This plate closes the front of a drone's frame and holds three arms from above; 150 a year, in spray. Datum: the drone's centre, x right, y forward.

- Rails, 40 mm wide, at x ±140: M4 threads 26 × 38 mm apart about y 297; 6 mm pins at y 289 and 305.
- Arm stubs, 50 mm square: one forward about (0, 406), two about (±159.6, 361.1) pointing outward and 12° forward. Each has M4 bolts on a 34 mm square and two 6 mm pins 34 mm apart across its axis.
- Cover posts: M4 at (±98, 428).
- Cable grommets, 20 mm: (0, 262), (±80, 262), (-78, 392).
- Hands must reach the plugs below around (0, 318). A hatch covers y 277 to 360.
- The bay behind starts at y 226. Stay inside the cover's rim: (±166, 278), (±246, 338), (±180, 398), (±112, 440).

A side arm pushes inward with 3.7 kN in the plate's plane.

The load lies in the plane of the plate, so a thin flat sheet is enough at the pins, but it must also not buckle between the arms. Two 6 mm pins in 1.5 mm sheet take 3.7 kN at about 205 MPa bearing. 7075-T6, with a yield near 500 MPa, has ample margin.

The blank is laser-cut. The pin holes are drilled to 6 mm so that the spring pins bear all round. Edges are brushed before anodising.

The outline runs 6 mm inside the cover's rim, with 12 mm corners. It is about 460 mm across at the side arms and ends square at y 226, where the open bay begins.

The hand hole is 160 × 72 mm with 12 mm corners. It leaves 5 mm of plate under the hatch's rear edge and 6 mm under its front edge. All M4 holes are 4.5 mm, so only the pins locate the arms.

Flat sheet alone is not safe against buckling. The side arms press it together, and the strip ahead of the hand hole, 80 mm wide, is free for about 109 mm between a side stub and the front one. It buckles at about 1.3 kN if its ends can turn. It reaches 5.3 kN only if both ends are held rigidly across their whole width, and the stubs hold only part of it. So a 12 × 6 mm aluminium bar, 260 mm long, lies across its top at y 368, held by seven 4 mm solid aluminium rivets, 40 mm apart. Together with 40 mm of the sheet, the bar carries about 6.7 kN, even if hinged over the full 268 mm between the side stubs. It sits on one side of the sheet, so 3.7 kN also bends the two, to about 110 MPa, which is well below yield.

The bar adds 50 g. It is anodised apart from the plate and riveted on afterwards. It clears the hatch by 2 mm. The rivets are countersunk in its top, because the rim of the satellite antenna hangs over the middle one, 8 mm above the plate.

The part in OpenSCAD (millimetres):

```openscad
// Front upper deck.

$fn = 96;
eps = 0.01;

CLEAR_4 = 4.5;
RAIL_X = 140;
RAIL_W = 40;
DECK_T = 1.5;
DECK_Y = 226;
NUT_PITCH = [26, 38];
UPPER_NUT_Y = 297;
HATCH_Y = 318;
HAND_HOLE = [160, 72];  // over the board and its plugs
BAR_Y = 368;  // keeps the strip ahead of the hand hole from buckling
BAR_LENGTH = 260;
BAR_W = 12;
BAR_H = 6;
RIVETS_X = [-120:40:120];
RIVET_HOLE = 4.1;  // 4 mm, countersunk to pass under the antenna
RIVET_HEAD = 7;
GROMMET_HOLE = 20;
SHEAR_PIN_D = 6;
RAIL_PINS_Y = [UPPER_NUT_Y - 8, UPPER_NUT_Y + 8];
POST_X = 98;
POST_INSET = 12;
COVER_SIDE = 166;
COVER_END = 440;
COVER_PLAN = [[COVER_SIDE, 278], [246, 338], [180, 398], [112, COVER_END]];
CORNER_R = 12;

SIDE_ROTOR = [860, 510];
END_ROTOR = 970;
FRONT_SWEEP = 12;
FRONT_ARM_LENGTH = 537;
END_ARM_LENGTH = 488;
FRONT_STUB_LENGTH = 180;
END_STUB_LENGTH = 77;
// rotor, heading, arm length, stub length
ARMS = [
    [[0, END_ROTOR], 90, END_ARM_LENGTH, END_STUB_LENGTH],
    [[-SIDE_ROTOR[0], SIDE_ROTOR[1]], 180 - FRONT_SWEEP, FRONT_ARM_LENGTH, FRONT_STUB_LENGTH],
    [SIDE_ROTOR, FRONT_SWEEP, FRONT_ARM_LENGTH, FRONT_STUB_LENGTH]
];
STUB_MOUTH = -25;
STUB_BOLT_Y = 17;
STUB_BOLTS = [9, 43];

SIGNAL_GROMMET = [0, 262];
SUPPLY_GROMMET = [80, 262];
TRUNK_GROMMET = [-80, 262];
RADIO_GROMMET = [-78, 392];

edge = RAIL_X + RAIL_W / 2;
margin = COVER_SIDE - edge;

module pierce(spots, d) {
    for (at = spots) translate(at) circle(d = d);
}

// Places its children at the inner end of each arm's stub.
module on_stubs() {
    for (arm = ARMS)
        translate(arm[0]) rotate(arm[1])
            translate([STUB_MOUTH - arm[2] - arm[3], 0]) children();
}

// The cover's rim moved inward, with all corners rounded but those of the straight edge at DECK_Y.
module outline() {
    half = concat([[COVER_SIDE, DECK_Y - 50]], COVER_PLAN);
    other = [for (i = [len(half) - 1:-1:0]) [-half[i][0], half[i][1]]];
    intersection() {
        offset(r = -CORNER_R) offset(delta = CORNER_R)
            offset(r = CORNER_R) offset(delta = -CORNER_R)
                offset(delta = -margin) polygon(concat(half, other));
        translate([-COVER_END, DECK_Y]) square([2 * COVER_END, COVER_END]);
    }
}

module hand_hole() {
    translate([0, HATCH_Y])
        offset(r = CORNER_R)
            square([HAND_HOLE[0] - 2 * CORNER_R, HAND_HOLE[1] - 2 * CORNER_R], center = true);
}

module plan() {
    difference() {
        outline();
        pierce([for (s = [1, -1], sx = [1, -1], sy = [1, -1])
            [s * RAIL_X + sx * NUT_PITCH[0] / 2, UPPER_NUT_Y + sy * NUT_PITCH[1] / 2]], CLEAR_4);
        pierce([for (s = [1, -1]) [s * POST_X, COVER_END - POST_INSET]], CLEAR_4);
        on_stubs() pierce([for (x = STUB_BOLTS, s = [1, -1]) [x, s * STUB_BOLT_Y]], CLEAR_4);
        pierce([SIGNAL_GROMMET, SUPPLY_GROMMET, TRUNK_GROMMET, RADIO_GROMMET], GROMMET_HOLE);
        hand_hole();

        // shear pins
        on_stubs() pierce([for (s = [1, -1]) [(STUB_BOLTS[0] + STUB_BOLTS[1]) / 2, s * STUB_BOLT_Y]], SHEAR_PIN_D);
        pierce([for (s = [1, -1], y = RAIL_PINS_Y) [s * RAIL_X, y]], SHEAR_PIN_D);
    }
}

// A countersunk through hole, its head at z = 0.
module rivet_hole() {
    sink = (RIVET_HEAD - RIVET_HOLE) / 2;
    translate([0, 0, -DECK_T - BAR_H - eps])
        cylinder(d = RIVET_HOLE, h = DECK_T + BAR_H + 2 * eps);
    translate([0, 0, -sink])
        cylinder(r1 = RIVET_HOLE / 2, r2 = RIVET_HEAD / 2 + eps, h = sink + eps);
}

difference() {
    union() {
        linear_extrude(DECK_T) plan();
        // the bar, drawn as one with the plate that it is riveted to
        translate([-BAR_LENGTH / 2, BAR_Y - BAR_W / 2, 0])
            cube([BAR_LENGTH, BAR_W, DECK_T + BAR_H]);
    }
    for (x = RIVETS_X) translate([x, BAR_Y, DECK_T + BAR_H]) rivet_hole();
}
```
